- Upper jaw of an outdoor clamp that presses contacts into two live, insulated cables, 9.6 to 12.8 mm thick.
- Datum: centre of the closing face; x across the cables, y along, z up. Cables at x = ±17.
- Two M8 bolts at y = ±12.25 press 24 mm washers onto z = 21 with 8.75 kN each. Unequal cables tilt the jaw 5.4°.
- Four contact plates, 2.28 thick, 45 long, at y = ±5.25 and ±19.25. Backs at z = 18 within x = ±8, falling to 12.5 at ±14.
- Rubber pads along both cables, 54.8 long, 18 wide × 6.2 deep at x = 17, 16 × 6 at x = −17. Their boots, round the plates' ends, and their plugs press into the jaw up to z = 8.5. The lower jaw has the same pads.
- Spring, 4.6 across, at x = y = 0, ends at z = 17.5.
- The lower jaw, its end faces at y = ±26.1, opens 15 mm and must stay aligned. Guide blocks on these faces, at x = 7.7 to 11.7, stand out to y = ±28.4.
- Either end of the x = −17 channel must take a soft cap's flange, 26 × 3.2, and keep its 2 mm tether.
- 300,000 a year; the mould opens in one straight pull.

The jaw must insulate and carry 17.5 kN, so it is injection moulded in PA6-GF30.

The bolt holes are 8.8 mm long across the cables at the closing face, which centres the contacts within 0.4 mm. They flare to 13 mm at the washers for the tilt. The roof is an arch cut to a flat about 17 mm wide, where each washer presses with 33 MPa when the cables are equal, and harder on one side when the jaw tilts. Slot floors follow the plates' backs and support them along their length.

Plates at both ends, 26.2 mm from the centre, reach down past the lower jaw and keep it in line. On the x = −17 side they become U-shaped loops. Each has a groove that narrows from 3.5 to 2.9 mm and wedges the cap's flange, and a lip that covers 2.5 mm of it. Loops and grooves open toward the top, so the mould needs no slides. Two side lugs have a roof with a 1 mm slit, through which a tether snaps. Pockets under the pads leave 3.5 mm of roof, measured along the bolts.

The part in build123d (millimetres):

```python
"""Upper body."""

from math import radians, tan
from build123d import *

HALF_W = 28
UPPER_HALF_L = 26.5
FACE, EAVE, SEAT, CREST = 0.75, 8.5, 21, 22  # the crest is cut to a flat 17 wide, on which a washer presses with 33 MPa
DRAFT, FINE_DRAFT, END_LEAN, WALL, EDGE_R = 1, 0.6, 5, 3.5, 0.6
MAIN_X, TAP_X = 17, -17  # channels for HD 626 cores, 9.6 to 12.8 over the insulation
TROUGHS = {MAIN_X: (9, 6.2), TAP_X: (8, 6)}  # half width, depth
NOTCH_X, NOTCH_FLOOR, NOTCH_W = 14, 14, 6
BOLT_PITCH, BOLT_HOLE = 24.5, 8.4  # ISO 273 fine
BOLT_YS = (-BOLT_PITCH / 2, BOLT_PITCH / 2)
THROAT, FLARE = 8.8, 13  # the upper holes centre the teeth within 0.4 at any opening, and flare for 6 degrees of rock
WELL_D = 5
WELL_FLOOR = 17.5
CORE_W, CORE_START, CORE_END, KEY_W = 3.4, 8.5, 23.7, 2.5  # pockets under the pads; a rib across one of them keys the seal
SLIT_L, SLIT_W, END_SLIT_Y = 13, 2.4, 23.8  # core slits across the spring's seat and behind the arms
LAND_W = 16  # between the troughs, where the empty halves meet
LOOP_Z, LOOP_R, GROOVE_R, LIP_R, WINDOW_R = -8, 14.5, 13.1, 10.5, 9  # the lip covers 2.5 of a cap's flange
PLATE_Y, RIM_Y, LIP_Y, WINDOW_Y = (26.2, 28.4), (27.5, 33.4), (30, 34), (26.1, 30)
GROOVE_Y = (28.6, 32.1)  # narrows to 2.9 at its foot, where it wedges the soft flange
ARM_X, ARM_KNEE, ARM_TOE, RAMP_TOP = 7, -11, -18.5, 12.5
LUG_X, LUG_Y, LUG_Z = -33.3, 23, 6.2  # where a tether passes
LUG_L, LUG_W = 9, 7
EYE_W, EYE_H, EYE_SLIT = 1.8, 1.4, 1  # squeezes the tether
BLADE_T, BLADE_OFFSET, SLOT_PLAY = 2.28, 7, 0.15  # a blade on each side of each bolt, under the washer and clear of the notches
BLADE_YS = [y + side * BLADE_OFFSET for y in BOLT_YS for side in (-1, 1)]
BLADE_L = 45
BLADE_SHOULDER = 12.5
BLADE_BACK = 18
SLOT_W = BLADE_T + SLOT_PLAY + 2 * BLADE_BACK * tan(radians(FINE_DRAFT))  # at its mouth
BACK_W = 16
BLADE_CORNER = 3
PAD_HALF_L = 27.4  # half the pads' length; the outer plates stand a full 7 behind the pads' ends
BOOT_WALL, PLUG_TOP = 1.2, 8.5  # a rubber boot round each end of a plate enters the body
PLUG_LEAD = 0.4


def slope(height):
    return height * tan(radians(FINE_DRAFT))


def arch(x, half_width, foot, top):
    """A circular segment across the cables, standing on a skirt that reaches below the seal plane."""
    left, right = x - half_width, x + half_width
    with BuildSketch() as outline:
        with BuildLine():
            ThreePointArc((left, foot), (x, top), (right, foot))
            Polyline((right, foot), (right, -1), (left, -1), (left, foot))
        make_face()
    return outline.sketch


def blade_back(play=0):
    """Corners of the blade's back, from the main end to the tap end."""
    end = BLADE_L / 2 + play
    half = [(end, BLADE_SHOULDER - BLADE_CORNER), (end - BLADE_CORNER, BLADE_SHOULDER), (NOTCH_X, BLADE_SHOULDER), (BACK_W / 2, BLADE_BACK)]
    return half + [(-x, z) for x, z in half[::-1]]


def pocket_plan(spans, width, grow):
    """Rounded pockets across the cables, one for each (first x, last x, y)."""
    with BuildSketch() as plan:
        for start, end, y in spans:
            with Locations(((start + end) / 2, y)):
                RectangleRounded(abs(end - start) + 2 * grow, width + 2 * grow, 1 + grow)
    return plan.sketch


def core_plan(grow=0):
    beside_bolts = [(side * CORE_START, side * CORE_END, y) for side in (-1, 1) for y in BOLT_YS]
    middle = [(CORE_START, CORE_END, 0), (-CORE_START, TAP_X + KEY_W / 2, 0), (TAP_X - KEY_W / 2, -CORE_END, 0)]
    return pocket_plan(beside_bolts + middle, CORE_W, grow)


def boot_plan(grow=0):
    spans = [(side * CORE_START, side * (BLADE_L / 2 + BOOT_WALL), y) for side in (-1, 1) for y in BLADE_YS]
    return pocket_plan(spans, BLADE_T + 2 * BOOT_WALL, grow)


def jaw(half_length):
    """What both bodies share: roof, notches, troughs, blade slots, core pockets and spring seat."""
    with BuildPart() as body:
        with BuildSketch(Plane.XY.offset(EAVE)) as plan:
            Rectangle(2 * HALF_W, 2 * half_length)
        extrude(amount=SEAT - EAVE, taper=END_LEAN)
        extrude(plan.sketch, FACE - EAVE, taper=DRAFT)
        extrude(Plane.XZ * arch(0, HALF_W, EAVE, CREST), HALF_W, both=True, mode=Mode.INTERSECT)
        fillet(body.edges().filter_by(lambda edge: edge.center().Z > EAVE + 1 and abs(edge.center().Y) > 1), EDGE_R)
        # notches in both slopes of the roof
        with BuildSketch(Plane.XY.offset(NOTCH_FLOOR)):
            with GridLocations(2 * NOTCH_X + HALF_W, BOLT_PITCH, 2, 3):
                RectangleRounded(HALF_W, NOTCH_W, EDGE_R)
        extrude(amount=SEAT - NOTCH_FLOOR, taper=-END_LEAN, mode=Mode.SUBTRACT)
        # troughs, and the land between them
        with BuildSketch(Plane.XZ):
            for x, (half_width, depth) in TROUGHS.items():
                with Locations((x, FACE)):
                    Ellipse(half_width, depth - FACE)
        extrude(amount=half_length, both=True, mode=Mode.SUBTRACT)
        Box(LAND_W, 2 * half_length - 1, FACE, align=(Align.CENTER, Align.CENTER, Align.MIN))
        # core pockets follow the roof and step down under the middle notches
        with BuildPart(mode=Mode.SUBTRACT):
            extrude(core_plan(), SEAT, taper=FINE_DRAFT)
            extrude(Plane.XZ * arch(0, HALF_W, EAVE - WALL, CREST - WALL), HALF_W, both=True, mode=Mode.INTERSECT)
            with BuildSketch(Plane.XY.offset(NOTCH_FLOOR - WALL)):
                with GridLocations(2 * (NOTCH_X - 2) + HALF_W, 0, 2, 1):
                    Rectangle(HALF_W, NOTCH_W)
            extrude(amount=SEAT - EAVE, taper=-DRAFT, mode=Mode.SUBTRACT)
        # blade slots, whose floors carry the blades' backs, widened for the seal's boots
        with BuildPart(mode=Mode.SUBTRACT):
            with BuildSketch():
                with Locations([(0, y) for y in BLADE_YS]):
                    Rectangle(BLADE_L + SLOT_PLAY + 2 * slope(BLADE_SHOULDER), SLOT_W)
            extrude(amount=SEAT, taper=FINE_DRAFT)
            with BuildSketch(Plane.XZ):
                Polygon((-HALF_W, 0), (HALF_W, 0), *blade_back(SLOT_PLAY), align=None)
            extrude(amount=HALF_W, both=True, mode=Mode.INTERSECT)
        extrude(boot_plan(), PLUG_TOP + PLUG_LEAD, taper=FINE_DRAFT, mode=Mode.SUBTRACT)
        # spring seat
        with BuildSketch(Plane.XY.offset(WELL_FLOOR)):
            Circle(WELL_D / 2)
            SlotOverall(SLIT_L, SLIT_W)
        extrude(amount=-WELL_FLOOR, taper=-FINE_DRAFT, mode=Mode.SUBTRACT)
    return body.part


def flared_holes():
    """The upper body's bolt holes: close on the bolts at the teeth, long across the cables at the washers."""
    with BuildPart() as holes:
        for y in BOLT_YS:
            for z, length in ((0, THROAT), (SEAT, FLARE)):
                with BuildSketch(Plane((0, y, z))):
                    SlotOverall(length, BOLT_HOLE + 2 * slope(z))
            loft()
    return holes.part


def u_shape(radius, top=EAVE):
    """A U round the tap channel, its legs spread for draft."""
    spread = radius + slope(top - LOOP_Z)
    left, right = (TAP_X - radius, LOOP_Z), (TAP_X + radius, LOOP_Z)
    with BuildSketch() as outline:
        with BuildLine():
            ThreePointArc(left, (TAP_X, LOOP_Z - radius), right)
            Polyline(right, (TAP_X + spread, top), (TAP_X - spread, top), left)
        make_face()
    return outline.sketch


def layer(outline, faces):
    """An outline at the body's end, between two faces that close in downward."""
    (back, front), reach = faces, 32
    lean = slope(reach)
    with BuildPart() as slab:
        with BuildSketch(Plane.YZ):
            Polygon((back + lean, EAVE - reach), (front - lean, EAVE - reach), (front + lean, EAVE + reach), (back - lean, EAVE + reach), align=None)
        extrude(amount=2 * HALF_W, both=True)
        extrude(Plane.XZ * outline, 2 * HALF_W, both=True, mode=Mode.INTERSECT)
    return slab.part


def loop_rooms():
    """Cable window, flange groove and lip opening of both loops, all open toward the top."""
    with BuildPart() as rooms:
        add(layer(u_shape(WINDOW_R, SEAT), WINDOW_Y))
        add(layer(u_shape(GROOVE_R), GROOVE_Y))
        add(layer(u_shape(LIP_R), LIP_Y))
        mirror(about=Plane.XZ)
    return rooms.part


def lug_beds():
    """A tether lies in an open bed at each end of its lug."""
    with BuildPart() as beds:
        with BuildSketch(Plane((LUG_X, 0, LUG_Z - EYE_H / 2))):
            with GridLocations(0, 2 * LUG_Y, 1, 2), GridLocations(0, LUG_W * 2 / 3, 1, 2):
                Rectangle(EYE_W, LUG_W / 3)
        extrude(amount=LUG_W)
    return beds.part


def lugs():
    """Two lugs beside the tap channel; between its beds, each has a slit roof that a tether snaps under"""
    with BuildPart() as pair:
        with BuildSketch(Plane((-HALF_W - LUG_L / 2 + 1, 0, EAVE))):
            with GridLocations(0, 2 * LUG_Y, 1, 2):
                RectangleRounded(LUG_L, LUG_W, 1)
        extrude(amount=2 * (LUG_Z - EAVE), taper=DRAFT)
        add(lug_beds(), mode=Mode.SUBTRACT)
        for width, top in ((EYE_W, LUG_Z + EYE_H / 2), (EYE_SLIT, EAVE)):
            with BuildSketch(Plane((LUG_X, 0, 0))):
                with GridLocations(0, 2 * LUG_Y, 1, 2):
                    Rectangle(width, LUG_W / 3)
            extrude(amount=top, mode=Mode.SUBTRACT)
    return pair.part


with BuildSketch() as plate:
    add(u_shape(LOOP_R))
    Polygon((-ARM_X, EAVE), (-ARM_X, ARM_TOE), (ARM_X - slope(EAVE - ARM_KNEE), ARM_KNEE), (ARM_X, EAVE), align=None)
with BuildPart() as body:
    # ramp from the end face out to the guide arm
    with BuildSketch(Plane.YZ.offset(ARM_X)):
        Polygon((WINDOW_Y[0], EAVE), (PLATE_Y[1], EAVE), (WINDOW_Y[0], RAMP_TOP), align=None)
    extrude(amount=-ARM_X - HALF_W)
    extrude(Plane.XZ * arch(0, HALF_W, EAVE, CREST), HALF_W, both=True, mode=Mode.INTERSECT)
    add(layer(plate.sketch, PLATE_Y))
    add(layer(u_shape(LOOP_R), RIM_Y))
    fillet(body.faces().sort_by(Axis.Y)[-1].edges().sort_by(Axis.Z)[:-1], EDGE_R)
    mirror(about=Plane.XZ)
    add(jaw(UPPER_HALF_L))
    add(flared_holes(), mode=Mode.SUBTRACT)
    with BuildSketch():
        with GridLocations(0, 2 * END_SLIT_Y, 1, 2):
            SlotOverall(SLIT_L, SLIT_W)
    extrude(amount=SEAT - WALL, taper=FINE_DRAFT, mode=Mode.SUBTRACT)
    add(loop_rooms(), mode=Mode.SUBTRACT)
    # the loops' backs clear the lower pad's ends as the jaws open
    with BuildSketch(Plane((TAP_X, 0, LOOP_Z))):
        Rectangle(2 * WINDOW_R + 1, 2 * PAD_HALF_L + 0.6)
    extrude(amount=-LOOP_R - 1, taper=-FINE_DRAFT, mode=Mode.SUBTRACT)
    add(lugs())

result = body.part
```
